- Job: holds the outer ends of two fixed wheel axles on a ceiling robot. Two per robot, 40 a year.
- Datum: x = 0 is the plane that faces the wheels, x runs outward, y = 0 lies midway between the axles, and z = 0 is the base plate's lower face, with the concrete above.
- Axles: 3.96 mm stubs at y = ±29, z = 2.5, reaching to x = 4.8. The carrier slips over both at once, last of all.
- Plate: 3 mm thick, with a window that ends at x = 5.2. The unit is fitted from below.
- M3 screws come down through a bar on the plate's upper face at x = 9.7, y = 0 and ±38.
- Load: up to 24 N per axle, pushing down, away from the plate.
- Free room outward to x = 20. Damp, dusty air; low mass.

Fitting from below puts the carrier under the plate, so the wheel load pulls on its screws. That is harmless here. With 48 N near x = 2.5 and the heel at x = 14, the three screws share 48 x 11.5 / 4.3 = 128 N.

I mill an angle from 6061 bar, since the axle holes must be parallel and true to the seat. The foot is 92 long, 14 wide and 7 thick, with M3 threads right through it. Two lugs, 5 mm thick and 10 wide, rise through the window with 0.2 mm to spare. Each has a reamed 4 mm hole with at least 3 mm of metal round it. Between them the web is left away, as it would carry nothing.

Two pockets, 29 by 6 and 5.5 deep, lighten the foot by about 5 g. They open toward the plate, which covers them, so they collect no dirt.

The model, in build123d:

```python
"""Outer carrier. x runs outward from the face that looks at the wheels. z = 0 is the middle of the plate, 1.5 above the brief's datum."""

from build123d import *

PLATE_T = 3
FACE = PLATE_T / 2
AXLE_Z = 1
WHEELBASE = 58
WEB = 5
CARRIER_W = 14
BAR_H = 7
OUTER_L = 92
WEB_TOP = 6
LUG_W = 10
CARRIER_SCREW_X = 9.7
OUTER_SCREWS = (-38, 0, 38)
BAR_POCKET_X, BAR_POCKET_L, BAR_POCKET_W, BAR_POCKET = 19, 29, 6, 5.5  # in the foot, open toward the plate
STUB_D = 4
UP = (0, 0, 1)
RIGHT = (1, 0, 0)
SIDES = (1, -1)


def disc(d, at=(0, 0, 0), way=UP):
    with BuildSketch(Plane(at, z_dir=way)) as sketch:
        Circle(d / 2)
    return sketch.sketch


with BuildPart() as carrier:
    with BuildSketch(Plane.YZ) as web:  # a lug for each axle
        with Locations((0, -FACE)):
            Rectangle(OUTER_L, BAR_H, align=(Align.CENTER, Align.MAX))
        with Locations([(k * WHEELBASE / 2, -FACE) for k in SIDES]):
            Rectangle(LUG_W, FACE + WEB_TOP, align=(Align.CENTER, Align.MIN))
        fillet([v for v in web.vertices() if v.Y > -FACE - 1 and abs(v.X) < OUTER_L / 2 - 1], 3.5)
    extrude(amount=WEB)
    with Locations((0, 0, -FACE)):
        Box(CARRIER_W, OUTER_L, BAR_H, align=(Align.MIN, Align.CENTER, Align.MAX))
    for k in SIDES:
        extrude(disc(STUB_D, (0, k * WHEELBASE / 2, AXLE_Z), RIGHT), WEB, mode=Mode.SUBTRACT)
    with Locations([(CARRIER_SCREW_X, y, -FACE) for y in OUTER_SCREWS]):
        Hole(1.5)
    with BuildSketch(Plane.XY.offset(-FACE)):
        with Locations([(CARRIER_SCREW_X, k * BAR_POCKET_X) for k in SIDES]):
            SlotOverall(BAR_POCKET_L, BAR_POCKET_W, rotation=90)
    extrude(amount=-BAR_POCKET, mode=Mode.SUBTRACT)

result = carrier.part
```
